A robot's elbow is worked by a crank and a link. This pin stands out of the crank's end on one side, and the link swings on it.

All distances are from the link's middle plane. The crank's outer face is at -85 mm, with four M8 threads on a 70 mm circle; its 50 mm bore runs from there to -39 mm. Two tapered bearings, 40 mm bore, fill -22 to +22 mm with a spacer between them, and their inner rings must be clamped as one stack. A shaft seal for a 50 mm surface runs at -22.5 to -29.5 mm. From the free side a cap presses on the last ring; it needs a 22 mm pilot recess, 5 mm deep, and an M10 thread.

The link pulls or pushes with 22 kN in steady work and 55 kN at the peak, while it swings through 125°. Greased inside, mist and dust outside. 200 a year.

The pin is held at one end only, so bending decides. The weakest place is the shoulder where the 40 mm journal begins, 22 mm from the link's middle: 22,000 x 22 / 6,283 = 77 MPa in steady work and 193 MPa at the peak. I turn it from 42CrMo4, quenched and tempered, which yields at 650 MPa and bears about 350 MPa in endless reversals. But a sharp corner there would about treble the stress, to 230 MPa in steady work and 580 MPa at the peak, and that leaves too little room. So the corner has a radius of 0.8 mm, which clears the inner ring's 1 mm chamfer. The factor is then about 2.3: 177 MPa in steady work, half of what the steel bears for good, and 444 MPa at the peak, which is under the yield but can't be borne endlessly.

In the crank it is 49.98 mm thick, and the same diameter carries on to the shoulder, so the seal runs on it. The journal is ground to 39.97 mm; the inner rings slide on and are then clamped against the shoulder. It ends at +21 mm, 1 mm short of the stack, so the cap presses on the ring and not on the pin.

An 88 mm flange, 10 mm thick, takes the four M8 screws and keeps the pin from creeping out or turning. The pin is blackened.

The part in OpenSCAD (millimetres):

```openscad
// Lower pin.

$fn = 96;

SLIP = 0.03;
CRANK_NEAR = -85;
LINK_BEARING = [40, 68, 19];  // 32008 X
PIN_D = 50;
LINK_SHIM = 6;

PIN_FLANGE_D = 88;
PIN_CIRCLE = 70;
PIN_FLANGE = 10;  // thickness

PIN_IN = LINK_SHIM / 2 + LINK_BEARING[2];  // the link's bearings end this far from its middle
JOURNAL_D = LINK_BEARING[0] - SLIP;  // the cones slide onto the pins and are clamped
CAP_PILOT = [22, 5];  // the lower cap's pilot in its pin
PIN_ROOT = 0.8;  // radius in the corner at the journal's shoulder; it clears the inner ring's chamfer of 1

LEAD = 1;  // chamfer on the outer corners
TAP_D = 10;
TAP_CORE = 8.5;
TAP_DEPTH = 22;
TAP_DRILLED = TAP_DEPTH + 2.5 * 1.5;  // depth of the drill's full diameter
SCREW_CLEARANCE = 9;  // M8
eps = 0.5;

start = CRANK_NEAR - PIN_FLANGE;
end = PIN_IN - 1;
pilot_floor = end - CAP_PILOT[1];

module turned() {
    flange_r = PIN_FLANGE_D / 2;
    pin_r = (PIN_D - 0.02) / 2;
    journal_r = JOURNAL_D / 2;
    pilot_r = CAP_PILOT[0] / 2;

    rotate_extrude()
        polygon(concat(
            [
                [0, start],
                [flange_r - LEAD, start],
                [flange_r, start + LEAD],
                [flange_r, CRANK_NEAR - LEAD],
                [flange_r - LEAD, CRANK_NEAR],
                [pin_r, CRANK_NEAR],
                [pin_r, -PIN_IN - LEAD],
                [pin_r - LEAD, -PIN_IN]
            ],
            // fillet at the journal's shoulder
            [for (k = [0 : 12])
                let (a = 270 - 90 * k / 12)
                [journal_r + PIN_ROOT + PIN_ROOT * cos(a),
                 -PIN_IN + PIN_ROOT + PIN_ROOT * sin(a)]],
            [
                [journal_r, end - LEAD],
                [journal_r - LEAD, end],
                [pilot_r + LEAD, end],
                [pilot_r, end - LEAD],
                [pilot_r, pilot_floor],
                [0, pilot_floor]
            ]
        ));
}

// Threads are drawn plain, at the major diameter; blind holes end in the drill's point.
module end_tap() {
    point = TAP_DRILLED + TAP_CORE / 2 / tan(59);
    translate([0, 0, pilot_floor])
        rotate_extrude()
            polygon([
                [0, -point],
                [TAP_CORE / 2, -TAP_DRILLED],
                [TAP_CORE / 2, -TAP_DEPTH],
                [TAP_D / 2, -TAP_DEPTH],
                [TAP_D / 2, eps],
                [0, eps]
            ]);
}

// Clearance holes for the flange's screws.
module through() {
    for (a = [45 : 90 : 315])
        rotate([0, 0, a])
            translate([PIN_CIRCLE / 2, 0, start - eps])
                cylinder(d = SCREW_CLEARANCE, h = PIN_FLANGE + 2 * eps);
}

difference() {
    turned();
    end_tap();
    through();
}
```
